You're doing the top skin of one tail leg: a tapered surface, 686 mm long. Datum: the leading edge at the root. The full section is symmetrical and 9% thick, 346 mm long at the root and 253 at the tip, with a straight trailing edge. The last 80 mm belong to a moving surface with a nose of 8 mm radius, which needs 1.5 mm of air ahead of it.

Underneath you'll find a rigid foam core from 9 mm behind the leading edge back to a 3 mm plywood web, which stands 12 mm ahead of the hinge line, and at each end a nylon fitting with a 12 mm spigot. For the servo the core is open right up to your skin, from 254 to 350 mm from the root and over the last 22 mm ahead of the web. For 77 mm ahead of that gap the servo's bay leaves only a roof of foam under your skin, which thins from 9 mm to 2.6 mm toward the gap. A matching bottom skin meets yours on the chord plane at the leading edge. A glass tape 0.3 mm thick, cured in the bottom skin, backs that seam and reaches 8 mm back inside yours. All of these are glued on. In flight the leg carries up to 130 N, and the sun can warm the skin 30 K above the core. The outside must be smooth and take paint. We build 60 a year.

A smooth outside and a light, shallow shape at 60 a year suit vacuum forming. I use a hollow tool, so that the outer face takes the tool's shape and any change in wall thickness lies on the glued side. Polycarbonate is tough enough for handling and takes paint.

The wall is 1.0 mm. Alone it would buckle, but bonded on the foam it stays flat. Held there, 30 K of sun stresses it by 2,350 × 65e-6 × 30 / (1 - 0.37) = 7.3 MPa, which is little for the material.

The weak spot is the core's opening at the servo, where the skin bridges 22 mm alone. With hinged edges it buckles there at π² × 2,350 / (12 × (1 - 0.37²)) × (1 / 22)² = 4.6 MPa, and with clamped edges at four times that, 18.5 MPa. But its front edge is glued only to the thin end of the foam roof over the servo, which gives. So it can buckle even below 4.6 MPa, and the sun's 7.3 MPa may raise a ripple across gap and roof.

Before the leg is closed, bond a pad of 1.5 mm plywood, 94 x 20 mm, inside the skin at the gap, and line the roof's underside with one layer of 0.2 mm glass cloth in epoxy; the servo leaves 0.5 mm for it. Skin, foam and cloth then work as a sandwich. Were the foam 2.6 mm thick all over, its stiffness of about 15,500 N mm would hold π² × 15,500 × (1 / 96² + 1 / 77²) = 42 N/mm in bending, and foam with a shear modulus of 4 MPa would hold 4 × 3.3² / 2.6 = 17 N/mm in shear. Together that is 12 N/mm, against 7.3 N/mm from the sun. Warm the first leg's skin by 30 K and look along it for ripples.

The skin stops 9.5 mm ahead of the hinge line: 8 mm of nose radius and 1.5 mm of air. It still covers the web and passes it by 2.5 mm. At the leading edge it ends in a short upright rim that meets the lower skin with 0.18 mm for glue. Each end stops 0.1 mm short of its fitting's shoulder, over the spigot. It has no openings.

The model, in build123d:

```python
"""Port tail upper skin. y runs aft, and z up from the chord plane. The leading edge at the root lies at x = -82, y = 1549, z = 0, and the leg runs from there toward -x."""

import math
from functools import cache
from itertools import accumulate
from build123d import *

WING_WALL = 0.45
TAIL_WALL = 1.0
RIB = 3
BOND, RIM_BOND = 0.1, 0.18  # glue lines: under a skin; between the rims of two skins, and where a formed wall runs thick
PLAY = 0.2  # from each end of the leg's 686 mm to the skin
LIP = 2.0  # upright rim of a skin, above its parting
DRAFT, SKIRT = 2.0, 4.0  # of the forming tools
CUTTER = 6  # least radius of a routed corner
THICKNESS, CAMBER = 0.12, 0.028
RUDDERVATOR = (8, 80)
HINGE_GAP = 1.5
WEB_AT = 12  # the rear web, ahead of the hinge
WELL_X = -15
WELL_WIDTH = 74
WELL_LENGTH = 94
LEG_FROM, LEG_TO, HORN_S = 82, 768, 408
TAIL_TE, TAIL_LE, TAIL_SWEEP, TAIL_THICKNESS = 1895, 1538, 0.135, 0.09
FAR = 1200


def cos(degrees):
    return math.cos(math.radians(degrees))


def tan(degrees):
    return math.tan(math.radians(degrees))


def mix(a, b, share):
    return a + (b - a) * share


def steps(a, b, count):
    return [mix(a, b, k / count) for k in range(count + 1)]


def pacing(rows):
    """Mean run along rows of points, so that the sections of a loft share their knots."""
    runs = [[0, *accumulate((b - a).length for a, b in zip(row, row[1:]))] for row in rows]
    return [sum(column) / len(rows) for column in zip(*runs)]


def inset(grid, depth, side):
    """The points of a skin, moved inward along its normals. side: 1 for a skin that arches upward, -1 for one that hangs."""

    def rate(line, k):
        if 0 < k < len(line) - 1:
            before, after = line[k] - line[k - 1], line[k + 1] - line[k]
            return before * (after.length / before.length) + after * (before.length / after.length)
        way = 1 if k == 0 else -1
        return ((line[k + way] - line[k]).normalized() * 1.5 - (line[k + 2 * way] - line[k + way]).normalized() * 0.5) * way

    columns = list(zip(*grid))
    normals = [[rate(row, j).cross(rate(columns[j], i)).normalized() for j in range(len(row))] for i, row in enumerate(grid)]
    inward = -math.copysign(1, normals[len(grid) // 2][len(grid[0]) // 2].Z) * side
    out = []
    for i, (row, ways) in enumerate(zip(grid, normals)):
        moved = [p + n * inward * depth for p, n in zip(row, ways)]
        for end in (0, -1):  # the rim is upright, so its inside lies a whole wall further in
            along = rate(columns[end], i)
            across = Vector(-along.Y, along.X, 0).normalized()
            across *= math.copysign(1, across.dot(row[len(row) // 2] - row[end]))
            short = depth - (moved[end] - row[end]).dot(across)
            for j in range(len(row) // 2):
                moved[j if end == 0 else -1 - j] += across * short * 0.6 ** j
        out.append(moved)
    return out


def plug(grid, parting, depth=0.0, bent=False):
    """The solid under a skin, smaller by depth all round. It reaches a little past the parting, a height or a function of y. bent: its sections are curved in plan."""
    level = parting if callable(parting) else lambda y: parting
    middle = grid[len(grid) // 2][len(grid[0]) // 2]
    side = 1 if middle.Z > level(middle.Y) else -1
    sections, pace = [], pacing(grid)
    for k, (drawn, row) in enumerate(zip(grid, inset(grid, depth, side) if depth else grid)):
        across = (drawn[0] - drawn[-1]).normalized()
        down = Vector(0, 0, -side) if bent else ((drawn[0] + drawn[-1]) / 2 - drawn[len(drawn) // 2]).normalized()
        if k in (0, len(grid) - 1):  # the ends stay flat
            normal = across.cross(down).normalized()
            station = sum(p.dot(normal) for p in row) / len(row)
            row = [p + normal * (station - p.dot(normal)) for p in row]
        elif len(grid) == 3:  # a ruled skin needs its ends only
            continue
        feet = [row[-1] - across * tan(DRAFT) * SKIRT, Vector(0, row[len(row) // 2].Y), row[0] + across * tan(DRAFT) * SKIRT]
        feet = [p + down * ((level(p.Y) - side * (SKIRT + depth) - p.Z) / down.Z) for p in feet]
        sole = Edge.make_spline(feet) if bent else Edge.make_line(feet[0], feet[-1])
        sections.append(Wire([Edge.make_spline(row, parameters=pace), Edge.make_line(row[-1], feet[0]), sole, Edge.make_line(feet[-1], row[0])]))
    return Solid.make_loft(sections, ruled=len(sections) == 2)


def block(x0, x1, y0, y1, z0, z1):
    return Solid.make_box(abs(x1 - x0), abs(y1 - y0), abs(z1 - z0), Plane((min(x0, x1), min(y0, y1), min(z0, z1))))


def patch(x0, x1, y0, y1, radius=0.0):
    """A rectangle between four sides, for a sketch."""
    with BuildSketch() as sketch:
        with Locations(((x0 + x1) / 2, (y0 + y1) / 2)):
            RectangleRounded(abs(x1 - x0), abs(y1 - y0), radius) if radius else Rectangle(abs(x1 - x0), abs(y1 - y0))
    return sketch.sketch


def half_thickness(share):
    """NACA four-digit thickness, for a section as thick as it is long."""
    share = min(max(share, 0), 1)
    return 5 * (0.2969 * share ** 0.5 - 0.126 * share - 0.3516 * share ** 2 + 0.2843 * share ** 3 - 0.1036 * share ** 4)


def camber(share):
    return CAMBER * (1 - ((share - 0.4) / (0.4 if share < 0.4 else 0.6)) ** 2)


def wing_height(share, chord, side, thickness=THICKNESS, bend=1.0):
    return side * LIP + chord * (bend * camber(share) + side * (thickness - 2 * LIP / chord) * half_thickness(share))


def chord_shares(count=20):
    return [(1 - cos(a)) / 2 for a in steps(0, 180, count)]


def tail_edges(s):
    return TAIL_LE + TAIL_SWEEP * s, TAIL_TE


LEG = (LEG_FROM, LEG_TO, tail_edges, TAIL_THICKNESS, 0)


@cache
def panel_grid(panel, side):
    """A panel's upper or lower skin, with z from the chord plane; it runs on a little past both ends."""
    x0, x1, edges, *section = panel
    (front0, back0), (front1, back1), grid = edges(x0), edges(x1), []
    for t in (-0.02, 0.5, 1.02):
        front, back = mix(front0, front1, t), mix(back0, back1, t)
        grid.append([Vector(mix(x0, x1, t), mix(front, back, s), mix(wing_height(s, back0 - front0, side, *section), wing_height(s, back1 - front1, side, *section), t)) for s in chord_shares()])
    return grid


@cache
def panel_plug(panel, side, depth=0.0):
    return plug(panel_grid(panel, side), 0, depth)


def panel_wall(panel):
    return TAIL_WALL if panel == LEG else WING_WALL


RUDDERVATOR_HINGE = Pos(HORN_S, TAIL_TE - RUDDERVATOR[1], 0)  # in the leg's frame
WELL_BACK = -WEB_AT - RIB - BOND


def well_outline(grow=0.0, back=WELL_BACK):
    return patch(WELL_X - WELL_WIDTH / 2 - grow, WELL_X + WELL_WIDTH / 2 + grow, WELL_BACK - WELL_LENGTH - grow, back + grow, CUTTER + grow)


def panel_skin(panel, side, openings=(), holes=()):
    with BuildPart() as skin:
        add(panel_plug(panel, side))
        add(panel_plug(panel, side, panel_wall(panel)), mode=Mode.SUBTRACT)
        for opening in openings:
            extrude(opening, FAR, both=True, mode=Mode.SUBTRACT)
        add(block(panel[0] + PLAY, panel[1] - PLAY, -FAR, 2 * FAR, side * RIM_BOND / 2, side * FAR), mode=Mode.INTERSECT)
        for x, y, d in holes:
            with Locations((x, y)):
                Hole(d / 2)
    return skin.part.fix()


HINGE_Y = TAIL_TE - RUDDERVATOR[1]


def leg_notches(side):
    return [RUDDERVATOR_HINGE * well_outline(BOND, 20)] * (side < 0)


def leg_skin(side):
    return panel_skin(LEG, side, [patch(0, FAR, HINGE_Y - RUDDERVATOR[0] - HINGE_GAP, 2 * FAR), *leg_notches(side)])


result = mirror(leg_skin(1), Plane.YZ)
```
